Body for the rope's half of an in-line connector. It must hold plug and rope together, stay on when the rope is nudged, and come off by hand. It is used near a wet floor at 0 to 55 °C, 50,000 a year.

Datum: the meeting plane, measured down toward the rope. The bought plug is 7.6 across from 1.5 to 13, with a groove 0.6 deep from 10.8 to 12. The rope starts at 13: two twisted lobes, 5 across overall, one turn in 36 mm.

The mating socket's nose enters from above. It is 5.6 across, with a neck of 4.6 in its first 1.7 mm. Air pushed ahead of it needs a way out. An O-ring round it, 6 across and centred 3 below the plane, seals in the plug's 5.7 bore, which ends 1.5 below the nose. The socket's own body is 10.2 across at the plane.

Holding by hand force alone suggests a soft lip that snaps into the nose's neck, and TPE moulded over plug and rope can form that lip as part of the body.

The lip opens to 4.7, so the 5.6 nose stretches it by 0.45 a side before it closes behind. The O-ring stretches it by up to 0.65 a side as it passes. A cone from 5.9 leads the nose in. Two notches, 0.8 wide, cut the lip so that air can leave as the nose goes in, until the O-ring enters the bore; the 1.5 left under the nose takes the rest. Notches 5.6 across would end level with the nose and leave the air no sure way past, so they are 6.2 across, 0.3 beyond the nose at each end.

The body is 10.4 across, which puts 1.4 over the plug, and 20.1 long. The material fills the plug's groove and locks it. The last 7.1 mm grip the rope, and its twisted lobes key it against pulling and turning.

Below about 12 the outside curves in and tapers to 6.3, so the grip ends thin where the rope bends. A core pin shapes the mouth and strips out through the soft lip.

CAD program (FreeCAD, mm):

```python
"""Plug barrel."""

import math

import FreeCAD as App
import Part
from FreeCAD import Vector

PLUG_BARREL = 20.1
BARREL_D = 10.4
BARREL_END = 6.3
BARREL_STRAIGHT = 13.5
NOSE_D = 5.6
CUP_D = 7.6
CUP_L = 13
NECK_D = 4.6
NECK_L = 1.5
ROPE_D = 5
LOBE_D = 2.7
SENSE_D = 1
SENSE_AT = 0.95
TWIST = 36

ORIGIN = Vector(0, 0, 0)
Z_AXIS = Vector(0, 0, 1)


def turned(profile):
    """A round piece about z, from its (radius, z) corners."""
    points = [Vector(r, 0, z) for r, z in profile]
    return Part.Face(Part.makePolygon(points + points[:1])).revolve(ORIGIN, Z_AXIS, 360)


def rounded(before, corner, after, radius):
    """The arc that rounds a corner between its two neighbours."""
    a = (before - corner).normalize()
    b = (after - corner).normalize()
    half = a.getAngle(b) / 2
    middle = (a + b).normalize()
    reach = radius / math.tan(half)
    return Part.Arc(
        corner + a * reach,
        corner + middle * (radius / math.sin(half) - radius),
        corner + b * reach,
    )


def plug_barrel_form():
    foot = Vector(0, 0, -PLUG_BARREL)
    end = Vector(BARREL_END / 2, 0, -PLUG_BARREL)
    shoulder = Vector(BARREL_D / 2, 0, -BARREL_STRAIGHT)
    rim = Vector(BARREL_D / 2, 0, 0)
    end_arc = rounded(foot, end, shoulder, 0.3)
    shoulder_arc = rounded(end, shoulder, rim, 8)
    rim_arc = rounded(shoulder, rim, ORIGIN, 0.3)
    side = [
        Part.LineSegment(ORIGIN, foot),
        Part.LineSegment(foot, end_arc.StartPoint),
        end_arc,
        Part.LineSegment(end_arc.EndPoint, shoulder_arc.StartPoint),
        shoulder_arc,
        Part.LineSegment(shoulder_arc.EndPoint, rim_arc.StartPoint),
        rim_arc,
        Part.LineSegment(rim_arc.EndPoint, ORIGIN),
    ]
    return Part.Face(Part.Wire([s.toShape() for s in side])).revolve(ORIGIN, Z_AXIS, 360)


def plug_mouth():
    """The opening in the plug barrel's lip, with a lead-in and two notches for the air, which reach 0.3 past the nose at each end."""
    lip, bore = NECK_D / 2 + 0.05, NOSE_D / 2 + 0.05
    length, width = NOSE_D + 0.6, 0.8
    notches = Part.makeBox(length, width, NECK_L, Vector(-length / 2, -width / 2, -NECK_L))
    return turned([(0, 0), (bore + 0.1, 0), (lip, -0.7), (lip, -NECK_L), (0, -NECK_L)]).fuse(notches)


def plug_body():
    r = CUP_D / 2
    return turned([(0, -NECK_L), (0, -CUP_L), (r, -CUP_L), (r, 1 - CUP_L), (r - 0.6, 1 - CUP_L), (r - 0.6, 2.2 - CUP_L), (r, 2.2 - CUP_L), (r, -NECK_L)])


def rope_section():
    """Two white lobes, with a black sensing wire in each groove."""
    lobe_at = (ROPE_D - LOBE_D) / 2
    lobe_r, sense_r = LOBE_D / 2, SENSE_D / 2
    # where the outlines of a lobe and a sensing wire cross
    apart = math.hypot(lobe_at, SENSE_AT)
    along = (lobe_r**2 - sense_r**2 + apart**2) / (2 * apart)
    out = math.sqrt(lobe_r**2 - along**2)
    x = lobe_at + (out * SENSE_AT - along * lobe_at) / apart
    y = (along * SENSE_AT + out * lobe_at) / apart
    side, top = lobe_at + lobe_r, SENSE_AT + sense_r
    arcs = [
        Part.Arc(Vector(x, -y, 0), Vector(side, 0, 0), Vector(x, y, 0)),
        Part.Arc(Vector(x, y, 0), Vector(0, top, 0), Vector(-x, y, 0)),
        Part.Arc(Vector(-x, y, 0), Vector(-side, 0, 0), Vector(-x, -y, 0)),
        Part.Arc(Vector(-x, -y, 0), Vector(0, -top, 0), Vector(x, -y, 0)),
    ]
    return Part.Wire([arc.toShape() for arc in arcs])


def twisted(section, top, low):
    """A length of the rope, with its right-handed twist."""
    spine = Part.Wire([Part.makeLine(ORIGIN, Vector(0, 0, top - low))])
    helix = Part.Wire(Part.makeHelix(TWIST, top - low, 1).Edges)
    sweep = Part.BRepOffsetAPI.MakePipeShell(spine)
    sweep.setAuxiliarySpine(helix, True, False)
    sweep.add(section)
    sweep.build()
    sweep.makeSolid()
    length = sweep.shape()
    length.rotate(ORIGIN, Z_AXIS, 360 * low / TWIST)
    length.translate(Vector(0, 0, low))
    return length


rope = twisted(rope_section(), PLUG_BARREL - CUP_L, -1)
rope.translate(Vector(0, 0, -PLUG_BARREL))

result = plug_barrel_form().cut(plug_mouth()).cut(plug_body()).cut(rope)
Part.show(result)
```
